- What it does: holds down the lid of a round cap that spins on a rotor mast.
- Heights are from the rotor hub's centre. Below is a post with a seat at 66 mm and an M10 thread from there down to 55 mm. The mast ends at 48 mm and must not be touched.
- Above, the underside of the lid's 1.5 mm sheet is at 190.5 mm. One M6 screw, 12 mm long, comes down through the lid's centre.
- The lid's rim is kept central by the drum that it overlaps, so the stem has only to hold it along the axis.
- The lid weighs about 0.4 kg; air lifts it with up to 30 N. Speed 719 rpm.
- Equipment may be fitted round the stem, so keep it slim.
- 60 a year.

Only some 30 N acts on the stem, so length and seating matter more than strength. I turn it from 16 mm 7075 bar.

Between its shoulder at 66 mm and its top at 190.5 it is a rod, 124.5 mm long and plain but for two spanner flats, which sets the lid's height without shims. Below the shoulder are a 7.6 mm relief and an M10 thread that ends at 50 mm. That engages 8 mm of the post and stays 2 mm clear of the mast. The relief lets the shoulder pull down flat, so the stem stands upright.

The top has an M6 thread 14 mm deep; the lid's screw enters 10.5 mm. At 16 mm the rod leaves 5 mm of metal round that thread and a fair seat under the sheet, and takes little from the space around it.

The two flats are milled 13 mm across, from 162 to 172 mm, which is just above the drum's rim and just below the M6 hole. With a rod that is round all the way up, no spanner can pull the shoulder down, so it may turn with the lid's screw when that is undone, and a stem that works loose lets go of the lid in flight. The stem goes into the post with thread-locker, at 20 N m, before the lid is fitted. The lid covers the flats, so this joint alone must hold the stem while the lid's screw is undone; that M6 screw is therefore tightened to only 5 N m.

The part in build123d (millimetres):

```python
"""Cap stem."""

import functools
import math
from build123d import *

PITCH = {3: 0.5, 4: 0.7, 5: 0.8, 6: 1, 8: 1.25, 10: 1.5, 12: 1.75, 16: 2}
CORE = {3: 2.5, 4: 3.3, 5: 4.2, 6: 5, 8: 6.8, 10: 8.5, 12: 10.2}
LEAD_IN = 0.5  # chamfer on seats, spigots and shaft ends


def tan(degrees):
    return math.tan(math.radians(degrees))


def figure(*corners, plane=Plane.XY):
    """A closed outline. (x, y) is a corner, (x, y, r) a rounded one, and [x, y] a point that an arc between its neighbours passes through."""
    with BuildSketch(plane) as sketch:
        with BuildLine():
            ring = [*corners, corners[0]]
            for k, (a, b) in enumerate(zip(ring, ring[1:])):
                if isinstance(b, list):
                    ThreePointArc(a[:2], tuple(b), ring[k + 2][:2])
                elif not isinstance(a, list):
                    Line(a[:2], b[:2])
        make_face()
        for x, y, r in (c for c in corners if len(c) == 3):
            fillet(sketch.vertices().sort_by_distance((x, y, 0))[0], r)
    return sketch.sketch


def stepped(outside, bore=(), edge=LEAD_IN):
    """Half section (r, z) of a turned piece from rows (diameter, from, to), with its outer corners chamfered."""
    corners = [(d / 2, z) for d, *ends in outside for z in ends]
    corners += [(d / 2, z) for d, *ends in reversed(bore or [(0, outside[0][1], outside[-1][2])]) for z in reversed(ends)]
    section = []
    for a, b, c in zip([corners[-1], *corners], corners, [*corners[1:], corners[0]]):
        before, after = Vector(*b) - Vector(*a), Vector(*c) - Vector(*b)
        if b[0] > 0 and before.cross(after).Z > 0 and min(before.length, after.length) > 2.2 * edge > 0 and abs(before.dot(after)) < 1e-6:
            section += [tuple(Vector(*b) - before.normalized() * edge)[:2], tuple(Vector(*b) + after.normalized() * edge)[:2]]
        else:
            section.append(b)
    return section


def turned(section):
    with BuildPart() as piece:
        revolve(figure(*section, plane=Plane.XZ), Axis.Z)
    return piece.part


@functools.cache
def tapped(d, depth):
    """A blind tapped hole from z = 0 down; its core is drilled two pitches deeper."""
    floor = -depth - 2 * PITCH[d]
    return turned([(0, 0), (0, floor - CORE[d] / 2 / tan(70)), (CORE[d] / 2, floor), (CORE[d] / 2, -depth), (d / 2, -depth), (d / 2, 0)])


CAP_FOOT = 62
CAP_TOP = 192
CAP_SHEET = 1.5
CAP_STEM = stepped([(10, CAP_FOOT - 12, CAP_FOOT + 1), (7.6, CAP_FOOT + 1, CAP_FOOT + 4), (16, CAP_FOOT + 4, CAP_TOP - CAP_SHEET)])
STEM_FLATS, STEM_FLAT_Z, STEM_FLAT_L = 13, 162, 10  # for a spanner, just above the drum's rim: 20 N m, with thread-locker

with BuildPart() as stem:
    add(turned(CAP_STEM))
    with Locations(*[(s * (STEM_FLATS / 2 + 5), 0, STEM_FLAT_Z) for s in (-1, 1)]):
        Box(10, 20, STEM_FLAT_L, align=(Align.CENTER, Align.CENTER, Align.MIN), mode=Mode.SUBTRACT)
    with Locations((0, 0, CAP_TOP - CAP_SHEET)):
        add(tapped(6, 14), mode=Mode.SUBTRACT)

result = stem.part
```
